- One side wall of a drip hood over a horizontal servo motor; it also carries the hood's roof.
- Datum: the motor's axis at the carriage's rear face. Sizes are rearward, then up.
- The roof's top runs through (−18, 137), (26, 137), (85, 79), (324, 79) and (351, 54). Its side edge is 60.3 mm from the axis.
- The motor's plate reaches 56 mm sideways, the motor 50 mm.
- The carriage's rear face offers two M5 threads, 76 mm sideways, at 68 mm above and 44 mm below the axis.
- The carriage's top is at 80 mm, with a landing plate up to 89.5 mm.
- The motor needs air; drips come from above. The carriage starts and stops at several m/s².
- 50 a year of this hand.

This wall has to follow the roof, so its upper edge takes the roof's five points and the two are welded along that line. It is laser-cut from 2.66 mm DC01, the kind of sheet that folds and welds easily.

One flange, bent outward, lies on the carriage's rear face and takes both M5 screws. Turned outward, it leaves the screws open to a key with the motor in place. It runs from 62 mm below the axis to 78 mm above, so the long hood is held over 140 mm of height.

The wall's inner face is 60.3 mm out: 4 mm clear of the motor's plate and 10 mm clear of the motor.

Drips come from above, so the lower edge climbs from the flange's foot to 14 mm above the axis at 88 mm, then on to the roof's end. The motor's lower half stays in open air. In front, the wall steps over the carriage, with its lower edge at 96 to 100 mm, above the landing plate.

The part in CadQuery (millimetres):

```python
"""Hood cheek. A side of the Y motor's hood. The origin is on the carriage's back, on the motor's axis."""

import cadquery as cq

GAUGE_12 = 2.66
CLEAR = {3: 3.4, 4: 4.5, 5: 5.5, 6: 6.6, 8: 9, 10: 11, 12: 13.5}

HOOD_W, HOOD_LIP, HOOD_T, HOOD_R = 126, 22, GAUGE_12, 3
HOOD_SET_BACK = HOOD_R + HOOD_T
Y_HOOD_SCREWS = [(HOOD_W / 2 + 13, z) for z in (68, -44)]
Y_HOOD_ROOF = [(-18, 137), (26, 137), (85, 79), (324, 79), (351, 54)]

half = HOOD_W / 2
inner = half - HOOD_T
lip_end = half + HOOD_LIP - 3

cheek = (
    cq.Workplane("XZ", origin=(0, half, 0))
    .polyline([
        (HOOD_SET_BACK, -62),
        (22, -62),
        (88, 14),
        *Y_HOOD_ROOF[::-1],
        (Y_HOOD_ROOF[0][0], 100),
        (HOOD_SET_BACK, 96),
    ])
    .close()
    .extrude(HOOD_T)
    .edges(cq.selectors.NearestToPointSelector((88, half - HOOD_T / 2, 14)))
    .fillet(15)
)

# The lip and its bend, from z = -62 to 78
lip = (
    cq.Workplane("XY", origin=(0, 0, -62))
    .moveTo(0, lip_end)
    .lineTo(0, half + HOOD_R)
    .tangentArcPoint((HOOD_SET_BACK, inner), relative=False)
    .lineTo(HOOD_SET_BACK, half)
    .threePointArc(
        (HOOD_SET_BACK - HOOD_R * 0.5**0.5, half + HOOD_R - HOOD_R * 0.5**0.5),
        (HOOD_T, half + HOOD_R),
    )
    .lineTo(HOOD_T, lip_end)
    .close()
    .extrude(140)
)

screws = cq.Workplane("YZ").pushPoints(Y_HOOD_SCREWS).circle(CLEAR[5] / 2).extrude(HOOD_T)

result = cheek.union(lip).cut(screws)
```
